Design the hanging arm that carries an electromagnet down between chessmen. The datum is its vertical axis and the underside of the slider that it hangs from.

That underside is flat and belongs to a plate 6 mm thick. The plate ends only 6 mm in front of the axis, but reaches well behind it.

The arm's foot must be 136 mm lower. A magnet holder slides in there from below: a plug 31.7 mm across and 21 mm high, with an M3 thread in its front, 12 mm above the foot. The magnet's face hangs 29 mm below the foot.

Stay within 28 mm of the axis, because the head's frame passes behind. Magnet, plug and chessman weigh under 0.4 kg. If the magnet runs into something, the axis pushes sideways at its face with up to 46 N. The magnet warms to about 53 °C. Two a year.

A tube is light and stiff in every direction, and the plug needs a round seat anyway. The 32 mm bore gives the plug 0.3 mm of play. With a 3 mm wall the outside is 38 mm, well inside the 28 mm radius.

The worst load is the sideways bump. Under the closed top, 46 N x 156 mm = 7,200 N mm on a section modulus of 2,680 mm³ gives 2.7 MPa. PETG carries that even across its layers, so I can print the ram upright, standing on its closed end with no support inside. PETG also stays firm at 53 °C.

The top is 9 mm thick and holds three 6 mm threaded inserts. The slider's plate ends 6 mm ahead of the axis, so two sit beside the axis, 10 mm out, and the third 11 mm behind. One 3.4 mm hole in front takes the plug's screw. A chamfer at the mouth guides the plug in.

The part in FreeCAD (millimetres):

```python
"""Ram. Its origin is on the axis at the foot, with z up and the front toward -y; the slider's underside lies at z = 136."""

import FreeCAD as App
import Part
from FreeCAD import Vector

UP = Vector(0, 0, 1)
DOWN = Vector(0, 0, -1)
BACK = Vector(0, 1, 0)
RAM_D = 38
RAM_BORE = 32
RAM_L = 136
RAM_CAP = 9
RAM_CROSS = 12
RAM_SCREWS = [(-10, 0), (10, 0), (0, 11)]  # from the ram's axis
M3_CLEAR = 3.4
INSERT_D = 4


def drill(shape, at, along, d, depth, sink=0):
    shape = shape.cut(Part.makeCylinder(d / 2, depth, at, along))
    if sink:
        shape = shape.cut(Part.makeCone(sink / 2, d / 2, (sink - d) / 2, at, along))
    return shape


ram = Part.makeCylinder(RAM_D / 2, RAM_L)
ram = ram.makeChamfer(0.8, [e for e in ram.Edges if isinstance(e.Curve, Part.Circle)])
ram = drill(ram, Vector(0, 0, 0), UP, RAM_BORE, RAM_L - RAM_CAP, RAM_BORE + 1)
ram = drill(ram, Vector(0, -RAM_D / 2, RAM_CROSS), BACK, M3_CLEAR, 5)
for x, y in RAM_SCREWS:
    ram = drill(ram, Vector(x, y, RAM_L), DOWN, INSERT_D, RAM_CAP)

result = ram.removeSplitter()
Part.show(result)
```
